Where the tilt shaft of an outdoor camera unit leaves its cast housing, each side needs a cover that keeps the bearing in and the rain out.

Datum: the shaft's axis on the housing's flat side face.
- The shaft is 20 mm in diameter here.
- The bearing's outer ring, 42 mm outside and 27.6 mm inside, ends level with the face and must be held there. Its inner ring turns and must not be touched.
- A standard 20 × 30 × 7 lip seal goes round the shaft.
- The housing has M4 threads on one line through the axis: 29 mm to one side, 76 and 138 mm to the other. Those at 29 and 138 mm go right through its wall.
- On the side of the two threads, 39 to 72 mm from the axis along that line and up to 30 mm beside it, the wall also has through holes for the screws that hold the drive or the encoder inside. Nothing stands out of them, and the cover must keep them dry.
- A swinging arm passes 13 mm outside the face.
- Load: 140 N outward from the bearing.
- Rain and jets, IP65.
- Two per unit, 300 a year.

Only 13 mm lies between housing and arm, and the seal alone needs 7. I mill the cover from 6061 plate, 11 mm thick, which leaves 2 mm to the arm. The screw heads sink 4 mm into their seats, so nothing stands out.

From the inside, a 30 mm bore 8 mm deep takes the seal. A 35 mm recess, 1 mm deep, keeps the cover off the bearing's inner ring, and the face round it presses on the outer ring from 35 to 42 mm. A 21 mm hole lets the shaft through and leaves a 3 mm lip outside, which holds the seal.

The three threads lie on one line, so the outline is a long slot shape, 72 mm wide and 189 mm long, which reaches all of them and covers the holes of the drive and encoder with 6 mm to spare at its edge. Its flat back is bedded on the housing in sealant, and its screws are set in sealant too, because two of their threads lead inside. A 2 mm chamfer runs round the outer edge. Three M4 screws carry 140 N easily.

The part in CadQuery (millimetres):

```python
"""Side cover."""

import cadquery as cq

CLEAR = {2: 2.4, 3: 3.4, 4: 4.5, 5: 5.5, 6: 6.6, 8: 9}  # ISO 273 medium
SIDE_COVER_T = 11
SIDE_COVER_R = 36
SIDE_COVER_L = 117

SIDE_COVER_SCREWS = [(0, y) for y in (29, -76, -SIDE_COVER_L - 21)]

cover = (
    cq.Workplane("XY")
    .center(0, -SIDE_COVER_L / 2)
    .slot2D(SIDE_COVER_L + 2 * SIDE_COVER_R, 2 * SIDE_COVER_R, 90)
    .extrude(SIDE_COVER_T)
    .faces(">Z")
    .chamfer(2)
)
cover = cover.faces(">Z").workplane(origin=(0, 0, 0)).hole(21)
cover = cover.faces("<Z").workplane(origin=(0, 0, 0)).hole(30, 8)  # lip seal 20 x 30 x 7
cover = cover.faces("<Z").workplane(origin=(0, 0, 0)).hole(35, 1)  # clears the bearing's inner ring
cover = (
    cover.faces(">Z")
    .workplane(origin=(0, 0, 0))
    .pushPoints(SIDE_COVER_SCREWS)
    .cboreHole(CLEAR[4], 8, 4)
)

result = cover
```
